This block closes the front of a prosthetic palm and carries two yielding fingers of hard nylon. In mm from the palm's wrist end: x toward the elbow, y toward the thumb, z toward the back.

- Knuckle shaft: 4 mm, along y at x −86, z 10; it needs support out to y −38.
- Two chassis cheeks, 4 mm thick, at y 8 and 27, with noses of radius 4.8 round the shaft and M2 threads on top at x −76.5, z 14.8.
- A finger yoke turns on the shaft; it leaves y 2.5 to 12 and 23 to 32.5 free. Its crank and link pass between the cheeks below z 5.5, and the crank up to z 7.5 in front of x −78.8. With the hand fully open, the link's eye rises to z 6.5 in front of x −92.
- Ring and little finger straddle the block in slots at y −19.3 to −11.9 and −38.7 to −32.3, with hollows of radius 6.
- A position sensor, 6 × 6 × 5, faces the yoke at y 17.5, z 10.
- The grip motor, 19 mm across, lies behind the block along x, with its axis at y −4, z −4 and its end at x −73.
- Two shell bosses of 8 mm clamp it at x −67, y −31, from z 0 to 9; a 2.2 mm screw passes through it and draws them together.
- The small fingers yield at 0.06 N m, rising to 0.15 N m as they fold. Ten a year.

Hoods, tongues, sensor pocket and ear point in different directions, and the loads are small. Sintered PA12 makes them in one piece without tooling.

A bar 6 mm deep runs across the palm. Two hoods fit over the chassis noses with 0.2 mm on each side, and a countersunk M2 screw fixes each from the back. They also fill the free slots of the yoke.

Two tongues, 7 and 6 mm wide, reach to the shaft and leave 0.2 mm on each side for the fingers. Their radius of 5.4 mm clears the fingers' hollows by 0.6 mm.

The shaft would otherwise hang free from the cheek at y 8 to the little finger. The tongues support it, and an ear at x −67 passes their load to the shells, which clamp it over its full height of 9 mm. A rib 2.5 mm thick braces the ear along the bar, toward the thumb.

The underside is cut away for the yoke's crank and link, and a rectangular pocket through the bar takes the sensor from behind.

The part in build123d (millimetres):

```python
"""Knuckle block."""

import math
from build123d import *

KNUCKLE_X, KNUCKLE_Z = -86, 10
GRIP_Y = 17.5  # middle plane of yoke and chassis
RING_Y, LITTLE_Y = -14.5, -33
PIVOT = 4
PRINT_GAP = 0.2
CLEAR = {1.6: 1.8, 2: 2.4, 2.5: 2.9, 3: 3.4}
SUNK_HEAD = 2.24  # ISO 10642, times the thread
SHELL_BOSSES = ((-67, -31), (-44, 36))
SHELL_BOSS_D = 8
YOKE_WIDTH = 35
LUG_WIDTH = 2.5
BARREL_WIDTH = 11
CRANK_WIDTH = 9


def polar(radius, degrees):
    return radius * math.cos(math.radians(degrees)), radius * math.sin(math.radians(degrees))


CHEEK_GAP = 15
CHEEK = 4
NOSE_R = 4.8
CHEEK_YS = (GRIP_Y - (CHEEK_GAP + CHEEK) / 2, GRIP_Y + (CHEEK_GAP + CHEEK) / 2)
BAR_FRONT, BAR_REAR, BAR_BOTTOM, BAR_TOP, BAR_LOW = -79.5, -73.5, 5.5, 17, (4.5, 13.5)
HOOD_RS = (7.5, 6.3)
RING_GAP, LITTLE_GAP = (-4.8, 2.6), (-5.7, 0.7)  # across each finger
TONGUE_R = 5.4
EAR, EAR_RIB = 9, 2.5  # the shells clamp the block's far end, which carries the shaft there
BLOCK_SCREW_X = -76.5
KNUCKLE_SENSOR = (6, 6, 5)


def add_prism(outline, low, high, plane=Plane.XY, mode=Mode.ADD):
    """Extrudes a flat outline between two levels above a plane."""
    extrude(plane.offset(low) * outline, amount=high - low, dir=plane.z_dir, mode=mode)


def add_across(outline, y0, y1, mode=Mode.ADD):
    """Extrudes an outline in x and z from y0 to y1."""
    add_prism(outline, -y1, -y0, Plane.XZ, mode)


def add_block(xs, ys, zs, mode=Mode.ADD):
    with Locations((min(xs), min(ys), min(zs))):
        Box(*(abs(b - a) for a, b in (xs, ys, zs)), align=Align.MIN, mode=mode)


def cut_hole(d, at, along, depth, point=False, sink=0):
    """A hole from a point along a direction; it may end in a drill's point, and start with a 90 degree countersink of that diameter."""
    mouth = [(sink / 2, 0), (d / 2, (sink - d) / 2)] if sink else [(d / 2, 0)]
    plane = Plane(at, z_dir=along)
    with BuildSketch(Plane(at, x_dir=plane.x_dir, z_dir=-plane.y_dir)) as section:
        with BuildLine():
            Polyline([(0, 0), *mouth, (d / 2, depth), (0, depth + 0.3 * d * point)], close=True)
        make_face()
    revolve(section.sketch, Axis(at, along), mode=Mode.SUBTRACT)


def belt(*wheels):
    """The outline that runs anticlockwise round circles (x, y, radius); a negative radius is a hollow, and 0 a corner."""
    pairs = list(zip(wheels, wheels[1:] + wheels[:1]))
    normals = [math.degrees(math.atan2(b[1] - a[1], b[0] - a[0]) - math.acos((a[2] - b[2]) / math.dist(a[:2], b[:2]))) for a, b in pairs]
    on = lambda wheel, angle: Vector(wheel[:2]) + Vector(polar(wheel[2], angle))
    with BuildSketch() as outline:
        with BuildLine():
            for (a, b), before, after in zip(pairs, normals[-1:] + normals, normals):
                if a[2]:
                    turn = (after - before) % 360 - 360 * (a[2] < 0)
                    ThreePointArc(on(a, before), on(a, before + turn / 2), on(a, after))
                Line(on(a, after), on(b, after))
        make_face()
    return outline.sketch


def oblong(xs, ys, radius=0):
    with BuildSketch() as outline:
        with Locations((sum(xs) / 2, sum(ys) / 2)):
            Rectangle(abs(xs[1] - xs[0]), abs(ys[1] - ys[0]))
        if radius:
            fillet(outline.vertices(), radius)
    return outline.sketch


knuckle, (low, high) = (KNUCKLE_X, KNUCKLE_Z), BAR_LOW
inner, outer = BARREL_WIDTH / 2 + PRINT_GAP, YOKE_WIDTH / 2 - LUG_WIDTH - PRINT_GAP
with BuildPart() as block:
    add_block((BAR_FRONT, BAR_REAR), (GRIP_Y - outer, GRIP_Y + outer), (BAR_BOTTOM, BAR_TOP))
    add_block((BAR_FRONT, BAR_REAR), (LITTLE_Y + LITTLE_GAP[0] + PRINT_GAP, GRIP_Y - outer), (low, high))
    (ear_x, ear_y), rear = SHELL_BOSSES[0], BAR_REAR - 1
    ear = (ear_x, ear_y, SHELL_BOSS_D / 2)
    add_prism(belt(ear, (rear, ear_y + 6, 0), (rear, ear_y - 6, 0)), 0, EAR)
    add_prism(belt(ear, (rear, GRIP_Y - outer, 0), (rear, ear_y, 0)), EAR - EAR_RIB, EAR)
    cut_hole(2.6, (ear_x, ear_y, 0), (0, 0, 1), EAR)
    for side, radius in zip((-1, 1), HOOD_RS):  # hoods over the noses of the chassis
        add_across(belt((*knuckle, radius), (BLOCK_SCREW_X, BAR_BOTTOM, 0), (BLOCK_SCREW_X, BAR_TOP, 0)), *sorted(GRIP_Y + side * y for y in (inner, outer)))
    for y, (y0, y1) in ((RING_Y, RING_GAP), (LITTLE_Y, LITTLE_GAP)):  # tongues
        add_across(belt((*knuckle, TONGUE_R), (BAR_FRONT, low + 0.5, 0), (BAR_FRONT, high, 0)), y + y0 + PRINT_GAP, y + y1 - PRINT_GAP)
    for y in CHEEK_YS:
        top = KNUCKLE_Z + NOSE_R
        add_across(belt((KNUCKLE_X, KNUCKLE_Z - 0.1, NOSE_R + 0.1), (KNUCKLE_X - NOSE_R - 0.1, 0, 0), (BAR_REAR + 1, 0, 0), (BAR_REAR + 1, top, 0)), y - CHEEK / 2 - PRINT_GAP, y + CHEEK / 2 + PRINT_GAP, Mode.SUBTRACT)
        cut_hole(CLEAR[2], (BLOCK_SCREW_X, y, BAR_TOP), (0, 0, -1), 4, sink=2 * SUNK_HEAD)
        cut_hole(2 * SUNK_HEAD, (BLOCK_SCREW_X, y, BAR_TOP), (0, 0, 1), 2)
    cut_hole(PIVOT + PRINT_GAP, (KNUCKLE_X, -50, KNUCKLE_Z), (0, 1, 0), 100)
    add_across(belt((BAR_FRONT, KNUCKLE_Z + 0.5, 0), (BAR_FRONT, BAR_BOTTOM, 0), (BAR_FRONT + 2.7, BAR_BOTTOM, 0)), GRIP_Y - CRANK_WIDTH / 2 - 0.5, GRIP_Y + CRANK_WIDTH / 2 + 0.5, Mode.SUBTRACT)  # room for the crank
    add_block((-100, BAR_REAR), (GRIP_Y - CHEEK_GAP / 2, GRIP_Y), (0, BAR_BOTTOM), Mode.SUBTRACT)  # and for its link
    add_block((-100, KNUCKLE_X - PIVOT / 2), (GRIP_Y - CHEEK_GAP / 2, GRIP_Y), (0, BAR_BOTTOM + 1.5), Mode.SUBTRACT)
    _, wide, tall = KNUCKLE_SENSOR
    add_prism(oblong((GRIP_Y - wide / 2 - 0.1, GRIP_Y + wide / 2 + 0.1), (KNUCKLE_Z - tall / 2, KNUCKLE_Z + tall / 2 + 0.2)), BAR_FRONT, BAR_REAR, Plane.YZ, Mode.SUBTRACT)

result = block.part
```
